A rotating hook locks the parachute hatch of a small aircraft by drawing a pin upward. As it turns, it also drags the pin sideways. This piece must hold the pin against that.

- Datum: the flat rear face of a printed bulkhead, to which the piece is fixed; x counts aft, z up from the fuselage's axis.
- The pin is 3 mm in diameter and lies along x. Its free end is at x 6. With the hatch shut it is centred at y 0, z −46.5. It arrives from below as the hatch closes, up to about 2 mm off centre.
- The hook turns in the space from x 13 to 15. It lies on the servo's disc, 17 mm in diameter, which turns from x 10 to 13 about y 0, z −34.5, so the disc reaches down to z −43.
- Side thrust: up to 60 N, from the servo's 0.8 N m at a radius of 13.5.
- Numbers: 120 a year.

The answer is a fork that is open below. Its slot is 3.5 mm wide, a quarter of a millimetre clear on each side of the pin, and flares to 8.5 mm at the mouth, so a hatch that closes 2 mm off centre still finds its way in. The straight part is 6 mm high, with the locked pin in its middle.

The fork reaches 11.5 mm aft, which covers 5.5 mm of the pin and stays 1.5 mm short of the hook. Its tip lies under the servo's disc, so its top stops at z −43.5, half a millimetre below that. Each prong is 4.25 mm thick. With 60 N at its tip, 7.5 mm from the root, the bending stress is 60 × 7.5 × 6 / (6 × 4.25²) = 25 MPa, which printed resin bears. A foot 24 mm wide and 2.4 thick spreads the glue on the bulkhead.

The piece is small. It could be milled from the tip's side, flared slot and all, with a second set-up to face its back. Resin printing makes it in one go, lying on its back, with many on one plate, and is strong enough.

The model, in FreeCAD:

```python
"""Latch guide. Here x runs forward, and the bulkhead's rear face lies at x = -864; z counts from the fuselage's axis."""

import FreeCAD as App
import Part
from FreeCAD import Vector

BOND = 0.1
RING_X = (-864, -832)
ARM_Z = 12
ARM_T = 2
LATCH_Z = -34.5
KEEPER_R = 12
KEEPER_PIN = (3, 24)


def slab(x=(-1400, 300), y=(-1400, 1400), z=(-200, 400)):
    """All that lies between these limits."""
    (x0, x1), (y0, y1), (z0, z1) = sorted(x), sorted(y), sorted(z)
    return Part.makeBox(x1 - x0, y1 - y0, z1 - z0, Vector(x0, y0, z0))


LATCH_AT = ARM_Z + ARM_T / 2  # the hook lies on the servo's disc

top, slot = LATCH_Z - KEEPER_R + 3, KEEPER_PIN[0] / 2 + 0.25
guide = slab((RING_X[0] - LATCH_AT + 1.5, RING_X[0] - BOND), (-6, 6), (top - 9.5, top))
guide = guide.fuse(slab((RING_X[0] - 2.5, RING_X[0] - BOND), (-12, 12), (top - 9.5, top)))

half = [(slot, top), (slot, top - 6), (slot + 2.5, top - 9.5)]
outline = [(-y, z) for y, z in half] + half[::-1]
points = [Vector(RING_X[0] - 4, y, z) for y, z in outline]
profile = Part.Face(Part.makePolygon(points + points[:1]))
guide = guide.cut(profile.extrude(Vector(-LATCH_AT, 0, 0))).removeSplitter()

result = guide
Part.show(result)
```
